On a servo motor's shaft, the front bearing's inner ring sits against a shoulder on its rear side only, and something has to hold it from the front; 50,000 motors a year. The seat there is 8.002 mm in diameter and runs 3 mm forward from the bearing's face, the shaft's 8 mm output end lies in front of it, and the inner ring is 11.5 mm across with a 0.2 mm edge break in its bore. The fixed ring round it leaves a 14 mm opening. The machine may push the shaft rearward with 54 N at any speed up to 6500 rpm, and this end of the motor has no seal against splashes.

Nothing on the output end may be larger than 8 mm, so the stop has to slide over it and be fixed in place. A thread or a ring groove would notch the shaft close to where it bends most, so this is a smooth sleeve, held by retaining compound.

Its bore is 8.03 mm, which leaves a film of about 0.014 mm all round. The full bore is 2.7 mm long and gives π × 8 × 2.7 = 68 mm² of bond, so 54 N loads it with only 0.8 MPa. At 9.5 mm outside it bears on the inner ring alone and keeps more than 2 mm from the fixed ring.

A 0.3 mm chamfer in the bore faces the bearing. Free-cutting stainless 303 suits the unsealed end, and the sleeve is turned, reamed and parted from bar in one chucking.

The model, in OpenSCAD:

```openscad
// Bearing collar. Slides over the shaft's end, and is bonded against the front bearing's inner ring.

$fn = 96;

collar_d = 9.5;
collar_l = 3;
collar_bore = 8.03;
chamfer = 0.3;

inner = collar_bore / 2;
outer = collar_d / 2;

// The half section (radius, z) of the collar.
rotate_extrude()
    polygon([
        [inner, 0],
        [outer - chamfer, 0],
        [outer, chamfer],
        [outer, collar_l],
        [inner + chamfer, collar_l],
        [inner, collar_l - chamfer]
    ]);
```
